- Needed: 8,000 a year, one on the tail of each inspection drone. It covers a cooling fan and two data ports and carries the pivots of two battery latches.
- Datum: the frame's rear wall, at its centre and lower edge; x sideways, y up, z outward. The wall is 74 mm wide over its corners and 33 mm high.
- Fan behind the wall plane: 30 mm square, centre (0, 17.5), bore 27.6 mm, four 3.2 mm holes 24 mm apart.
- Port noses: 12.8 × 3.4 mm at (±22.5, 25), reaching z = 4.
- Latches: pivots at (±23.5, 10), over M3 threads in the wall. Each is 3.5 mm thick with a 7.7 mm bore, under a 2 mm O-ring and a washer. Its 4 mm wide tooth reaches 10 mm from the pivot. It points up when shut and outward when open, and must stay put at both ends.
- Each latch holds a 0.88 kg pack; allow 2.5 g rearward, 22 N.
- Outdoors, rain, −20 to +45 °C.

Pivots, stops, grille and port openings all lie on one flat face, so a single PC-ABS moulding can carry them without slides. The plate is 70 × 32 mm and 2 mm thick.

Each pivot is a hollow pin, 7.5 mm across and 5.15 mm proud. An M3 screw passes through it into the frame, so the 22 N from a pack goes into metal, and the same screws hold the panel. The pin leaves 1.65 mm for the 2 mm O-ring, which therefore presses the latch down.

Two pegs beside each pivot stop the tooth a quarter turn apart. A pip 0.3 mm high with 30° flanks makes the latch lift against the ring before it can leave the shut position. When it is open, only the ring's friction holds it.

Seven slots, 2 mm wide, form the grille; the outer two are shorter and stay clear of the fan's screws. Two pins on the back enter the fan's lower holes, so only the upper pair needs screws.

CAD program (build123d, mm):

```python
"""Rear panel. Lies on the tail wall: fan grille, two ports, and the pins and stops of the latches."""

import math
from collections import namedtuple
from build123d import *

SIDES = (1, -1)
CLEAR = {2: 2.2, 2.5: 2.8, 3: 3.4, 4: 4.5}  # clearance holes
CATCH_SLOPE = 30
FRAME_H = 33
PANEL_W, PANEL_H, PANEL_T, PANEL_Z = 70, 32, 2, 17.5
LATCH_X = 23.5
LATCH_Z = 10
LATCH_T = 3.5
LATCH_PIN = 7.5
PORT_X = 22.5
PORT_Z = 25
PORT_W = 13
PORT_H = 3.6
Port = namedtuple("Port", "side depth mouth")
USB = Port(side=1, depth=9, mouth=(8.3, 2.6, 7))  # USB-C
CARD = Port(side=-1, depth=15, mouth=(11.3, 1.2, 14.5))  # takes a microSD card, 11 x 1 x 15
FAN_S = 30
FAN_P = 24
FAN_BORE = 27.6


def tan(degrees):
    return math.tan(math.radians(degrees))


def shape(points, radius=0):
    """A polygon with rounded corners."""
    turn = sum(a[0] * b[1] - a[1] * b[0] for a, b in zip(points, [*points[1:], points[0]]))
    with BuildSketch() as sketch:
        Polygon(*(points if turn > 0 else points[::-1]), align=None)
        if radius:
            fillet(sketch.vertices(), radius)
    return sketch.face()


def block(x0, x1, y0, y1, radius=0):
    return shape([(x0, y0), (x1, y0), (x1, y1), (x0, y1)], radius)


def disc(d, x=0, y=0):
    with BuildSketch() as sketch:
        with Locations((x, y)):
            Circle(d / 2)
    return sketch.face()


def slot(a, b, width):
    with BuildSketch() as sketch:
        SlotCenterPoint(((a[0] + b[0]) / 2, (a[1] + b[1]) / 2), b, width)
    return sketch.face()


def prism(outlines, start, end, draft=0, plane=Plane.XY, mode=Mode.ADD):
    """Extrudes one outline or several on a plane, from one height to another; they narrow by the draft on their way."""
    way, solids = plane.z_dir * (end - start), []
    for outline in outlines if isinstance(outlines, list) else [outlines]:
        solid = Solid.extrude(plane.offset(start) * outline, way)
        walls = solid.faces().filter_by(lambda f: abs(f.normal_at().dot(plane.z_dir)) < 0.01)
        solids.append(solid.draft(walls, Plane(plane.offset(start).origin, z_dir=way), draft) if draft else solid)
    add(solids, mode=mode)


def turned(profile, plane=Plane.XY, mode=Mode.ADD):
    """Revolves points (radius, height) about a plane's z axis."""
    section = Plane(plane.origin, x_dir=plane.x_dir, z_dir=-plane.y_dir)
    revolve(section * shape(profile), Axis(plane.origin, plane.z_dir), mode=mode)


def ring(bore, d, start, end, plane=Plane.XY, mode=Mode.ADD):
    turned([(bore / 2, start), (d / 2, start), (d / 2, end), (bore / 2, end)], plane, mode)


LATCH_TOOTH, LATCH_PEG, LATCH_PEG_R = 4, 3.6, 8.6
LATCH_PEGS = [(-(LATCH_TOOTH + LATCH_PEG) / 2, LATCH_PEG_R), (LATCH_PEG_R, -(LATCH_TOOTH + LATCH_PEG) / 2)]  # from the right latch's pin
LATCH_RING_GAP = 1.65
LATCH_PIP, LATCH_PIP_D, LATCH_PIP_H = (LATCH_TOOTH / 2 + 1.3, LATCH_PEG_R - 0.4), 2.6, 0.3  # the latch lifts against the ring as its tooth climbs over this
LATCH_BOSS = PANEL_T + LATCH_T + LATCH_RING_GAP

with BuildPart() as panel:
    prism(block(-PANEL_W / 2, PANEL_W / 2, FRAME_H - PANEL_H, FRAME_H, 3), 0, PANEL_T, 4)
    for k in range(-3, 4):
        y = PANEL_Z + 3.6 * k
        reach = min(math.sqrt((FAN_BORE / 2) ** 2 - (3.6 * k) ** 2) - 1.5, 6.5 if abs(k) == 3 else FAN_S)
        prism(slot((-reach, y), (reach, y), 2), 0, PANEL_T, mode=Mode.SUBTRACT)
    for side in SIDES:
        ring(0, CLEAR[3], 0, PANEL_T, Plane((side * FAN_P / 2, PANEL_Z + FAN_P / 2, 0)), Mode.SUBTRACT)
        ring(0, 3, -2.5, 0, Plane((side * FAN_P / 2, PANEL_Z - FAN_P / 2, 0)))
        prism(disc(LATCH_PIN, side * LATCH_X, LATCH_Z), PANEL_T, LATCH_BOSS, 0.6)
        prism(disc(CLEAR[3], side * LATCH_X, LATCH_Z), 0, LATCH_BOSS, 0.6, mode=Mode.SUBTRACT)
        for x, y in LATCH_PEGS:
            ring(0, LATCH_PEG, PANEL_T, PANEL_T + 2.5, Plane((side * (LATCH_X + x), LATCH_Z + y, 0)))
        turned([(0, PANEL_T), (LATCH_PIP_D / 2, PANEL_T), (LATCH_PIP_D / 2 - LATCH_PIP_H / tan(CATCH_SLOPE), PANEL_T + LATCH_PIP_H), (0, PANEL_T + LATCH_PIP_H)],
               Plane((side * (LATCH_X + LATCH_PIP[0]), LATCH_Z + LATCH_PIP[1], 0)))
    for port in (USB, CARD):
        prism(block(port.side * PORT_X - PORT_W / 2, port.side * PORT_X + PORT_W / 2, PORT_Z - PORT_H / 2, PORT_Z + PORT_H / 2, 1), 0, PANEL_T, mode=Mode.SUBTRACT)

result = panel.part
```
